If a cylinder's control fails, its ball nut runs down toward the bearing block at 333 mm/s with 90 J behind it, and something must stop it softly. Take the block's flat top as zero. The nut's lowest working position is 55 mm above, and the upper 20 mm of that must stay free for normal braking. A 4 mm steel ring will lie on top of this part and spread the blow. A 32 mm screw turns through the middle. The barrel's bore is 82 mm, but on one side a steel strip stands 33 mm from the axis, starting 14 mm up. There is some grease about, and the stop should need no service. We use 180 a year.

Stopping 90 J gently takes travel, and only 31 mm of height is left under the steel ring. A 30 mm ring of polyurethane, 90 Shore A, should take the blow in about 9 mm. That is a mean force of 10 kN, or 4.8 MPa over its 2,083 mm². A steel spring of that height would need winding and end seats; this is a plain ring turned from tube stock, with no mould to pay for.

The 38 mm bore stays 3 mm clear of the turning screw. The outside is 64 mm, so the free ring passes the strip by 1 mm without a cut-out and can go in at any angle.

Squeezed, it swells to around 72 mm. That is well inside the barrel but touches the strip, so I would look for scuffing there after a test blow.

The model, in CadQuery:

```python
"""Lower bumper."""

import cadquery as cq

LOW_BUMPER = (38, 64, 30)

bore, outside, length = LOW_BUMPER

result = cq.Workplane("XY").circle(outside / 2).circle(bore / 2).extrude(length)
```
